An evaporator has rows of copper tube whose open ends must be linked in pairs. The open ends are level with each other, 32 mm apart between centres, with a bore of 6.6 mm; 8 mm of that bore is to be used as the socket for a brazed joint. Take the plane of the tube ends as datum. The link turns the refrigerant back into the neighbouring tube. Keep within 40 mm of the datum, because wiring passes beyond. R134a boils inside at about -28 °C; at rest and in fault the pressure may reach 15 bar. Frost forms and melts on the outside every day. The torch must reach all round each joint. Three links go into each refrigerator, so 300,000 a year.

Copper brazes to copper without trouble and stands daily frost, so the link is a U bent from one length of copper tube. Its outside is 6.5 mm, which leaves 0.1 mm of play in the 6.6 mm bore for the solder to creep into.

The bend radius is half the spacing, 16 mm. That is about 2.5 tube diameters, gentle enough to bend without flattening. Each leg is straight for 16 mm: 8 mm goes into the socket, and 8 mm stands clear so that the flame and the solder reach the joint. The crown ends about 27 mm from the tube ends.

The wall is 0.7 mm. At 15 bar the hoop stress is 1.5 x 6.5 / (2 x 0.7) = 7 MPa, so bending and handling decide the wall, not pressure. The bore is 5.1 mm.

CAD program (CadQuery, mm):

```python
"""Return bend. Its own ends lie at x = 0, 8 mm deep in the sockets; the datum, the plane of the tube ends, is x = 8."""

import cadquery as cq

LINK_D = 6.5
TUBE_WALL = 0.7
COIL_PITCH = 32

BEND_R = COIL_PITCH / 2
diameter = LINK_D
wall = TUBE_WALL

centre_line = (
    cq.Workplane("XZ")
    .moveTo(0, -BEND_R)
    .lineTo(BEND_R, -BEND_R)
    .threePointArc((2 * BEND_R, 0), (BEND_R, BEND_R))
    .lineTo(0, BEND_R)
)

bent = (
    cq.Workplane("YZ", origin=(0, 0, -BEND_R))
    .circle(diameter / 2)
    .circle(diameter / 2 - wall)
    .sweep(centre_line)
)

result = bent
```
